- Closes the underside of a dispenser's hollow PP arm for good, and keeps a cap strap's hinge in place.
- Distances are from the pump's axis, heights from the arm's lower edge. The pump's body is 55.5 mm across. The arm's flanks are 1.8 mm thick and 27.4 mm apart outside at 45 mm.
- From 67 mm out the lower edge rises, to 14.5 mm at 78 mm. Screen the middle of that opening.
- The valve's plug carries a 10 mm clip at 54.5 mm, and its tail reaches down to -2.6 mm. The barrel round the plug is 11.8 mm across at its foot, which is at 3 mm.
- Arm and cover lift 3.5 mm for removal, until the cover meets valve fins at 37 mm whose feet are at 3.5 mm. A fixed 3 mm tube must stay clear; its underside is at 18.4 mm height, 76 mm out.
- Strap: 1.4 mm thick, fork 12 mm wide inside and 17 mm outside, 2 mm pins at 64.5 mm and height 1.1 mm, in notches open below. It must stop 80° down.
- Leaked acid must drain. 3,000 a year.

The arm is PP, so the cover is PP too and the two can be welded. It is moulded as a 2.6 mm floor. Two lips, 1.5 mm high, stand inside the flanks and locate it for the weld.

The floor's top lies on the arm's lower edge, so it meets the valve's fins after exactly 3.5 mm of lift. A 13 mm hole lets the plug's 10 mm clip and the barrel's 11.8 mm foot pass during that lift, and drains the arm. The rear edge is curved to clear the pump's body by 0.3 mm.

At the front, two ears close the notches under the strap's pins. Between them the floor's edge is set back to 64.4 mm at its foot and slopes back to 63.9 mm at its top, so that the strap lands on the lower corner at 80°. If the edge were upright, its top corner, 1.1 mm under the hinge, would already stop the strap at 54°.

A 9 mm wide tongue rises 16.8 mm through the strap's fork and screens the opening. A groove 3 mm deep in its top clears the tube when the arm is lifted. The tongue has six ribs across its face, which need a slide in the mould.

CAD program (FreeCAD, mm):

```python
"""Arm cover."""

from math import cos, radians, sin, tan
import FreeCAD as App
import Part
from FreeCAD import Vector

WALL = 2
PLAY = 0.3
SEAM = 0.3
THIN_TUBE = (3, 2)
BODY_D = 55.5
ARM_Z, ARM_WALL, TIP_X, BEND_R, BEND_H, THROAT_R = 243, 1.8, -135, 16, 11, 12
BEND_X = TIP_X + BEND_R
ARM_ROWS = [(BEND_X, 5, 32), (-95, 6.8, 33), (-70, 10.2, 34), (-45, 13.3, 35.2), (-20, 14.8, 36.5)]  # x, half width, crown
ARM_BELLY = [(-100, BEND_H + THROAT_R), (-86, 19.5), (-78, 14.5), (-73, 8.5), (-68.5, 4), (-67, 0)]
PLUG_X = -54.5
BOSS_D = 13
BOSS_H = 37.7
FLOOR_T, FLOOR_REAR, TONGUE_W, TONGUE_TEETH, TONGUE_STEP = 2.6, -28, 9, 6, (-1.3, 2.4)
ARM_LIFT = 3.5
WELD_X = (-61, -42)
STRAP_T = 1.4
PIN_D = 2
HINGE_X = -64.5
FORK_R = 8.5
SWING = 80
HINGE_Z = ARM_Z + PIN_D / 2 + 0.1


def prism(outline, along):
    """Extrudes a polygon along a vector."""
    return Part.Face(Part.makePolygon(outline + outline[:1])).extrude(along)


def trapezoid(width, z, height, angle):
    """A bar along the arm, width wide at z and narrower at z + height."""
    wide = width / 2
    narrow = wide - abs(height) / tan(radians(angle))
    outline = [(-wide, z), (wide, z), (narrow, z + height), (-narrow, z + height)]
    return prism([Vector(0, y, h) for y, h in outline], Vector(TIP_X, 0, 0))


def arch(x, half, crown, inset=0, foot=-1):
    """A section of the arm: a round back on flanks with one degree of draft."""
    r, spring = half - inset, crown - half
    spread = r + (spring - foot) * tan(radians(1))
    left, right = Vector(x, -r, spring), Vector(x, r, spring)
    flanks = Part.makePolygon([left, Vector(x, -spread, foot), Vector(x, spread, foot), right])
    back = Part.Arc(right, Vector(x, 0, spring + r), left).toShape()
    return Part.Wire(flanks.Edges + [back])


ear, (dx, dz), root = ARM_BELLY[-1][0] + 0.5, TONGUE_STEP, HINGE_X - 7
front = HINGE_X + (STRAP_T / 2 - (HINGE_Z - ARM_Z + FLOOR_T) * cos(radians(SWING))) / sin(radians(SWING))  # lower corner stops the strap at 80 degrees
edge = [(ARM_ROWS[4][0], ARM_ROWS[4][1] + 0.4), (FLOOR_REAR, ARM_ROWS[4][1] + 0.1), (FLOOR_REAR, ARM_ROWS[4][1] + 1), (ARM_ROWS[3][0], ARM_ROWS[3][1] + 1.2),
        (ear, ARM_ROWS[2][1] + 1.6), (ear, FORK_R + PLAY), (front, FORK_R + PLAY)]
ribs = [(root + k * dx - out, (k + 1) * dz + up) for k in range(TONGUE_TEETH) for out, up in ((0, 0), (2, 0.5), (2.1, 1.1))]
tip_x, tip_z = root + TONGUE_TEETH * dx, (TONGUE_TEETH + 1) * dz

# locate it between the flanks for the weld
lips = Part.makeLoft([arch(*row, ARM_WALL) for row in ARM_ROWS], True, False, False, 8)
inside = [(x, half - ARM_WALL - 0.8) for x, half, _ in ARM_ROWS]
inside += [(x, -y) for x, y in reversed(inside)]
lips = lips.cut(prism([Vector(x, y, -WALL) for x, y in inside], Vector(0, 0, 2 * WALL)))
lips = lips.common(Part.makeBox(WELD_X[1] - WELD_X[0], BODY_D, 3, Vector(WELD_X[0], -BODY_D / 2, -1.5)))

side = [(front + 1, -FLOOR_T), (front - 0.5, -FLOOR_T), *ribs, (tip_x, tip_z), (tip_x + 3, tip_z), (root + 3, 3), (front + 1, 0)]
tongue = prism([Vector(x, -TONGUE_W, z) for x, z in side], Vector(0, 2 * TONGUE_W, 0))
tongue = tongue.common(trapezoid(TONGUE_W, -FLOOR_T, BOSS_H, 89))  # draft on the ribbed tongue

edge += [(x, -y) for x, y in reversed(edge)]
floor = prism([Vector(x, y, 0) for x, y in edge], Vector(0, 0, -FLOOR_T))
# the front edge leans 2 degrees further than the stopped strap, to keep its upper corner clear
wedge = [(front, -FLOOR_T), (front, 0), (front + FLOOR_T * tan(radians(90 - SWING + 2)), 0)]
floor = floor.cut(prism([Vector(x, -FORK_R - PLAY, z) for x, z in wedge], Vector(0, 2 * (FORK_R + PLAY), 0)))

piece = floor.fuse(tongue).fuse(lips).removeSplitter()
piece = piece.cut(Part.makeCylinder(BODY_D / 2 + SEAM, BOSS_H, Vector(0, 0, -BOSS_H / 2)))
# passes the plug's tail, and drains the arm
piece = piece.cut(Part.makeCylinder(BOSS_D / 2, BOSS_H, Vector(PLUG_X, 0, -BOSS_H / 2)))
# clears the tube when the arm is lifted
piece = piece.cut(trapezoid(THIN_TUBE[0] + 1.2, tip_z, 0.5 - ARM_LIFT, 85))

result = piece.removeSplitter()
Part.show(result)
```
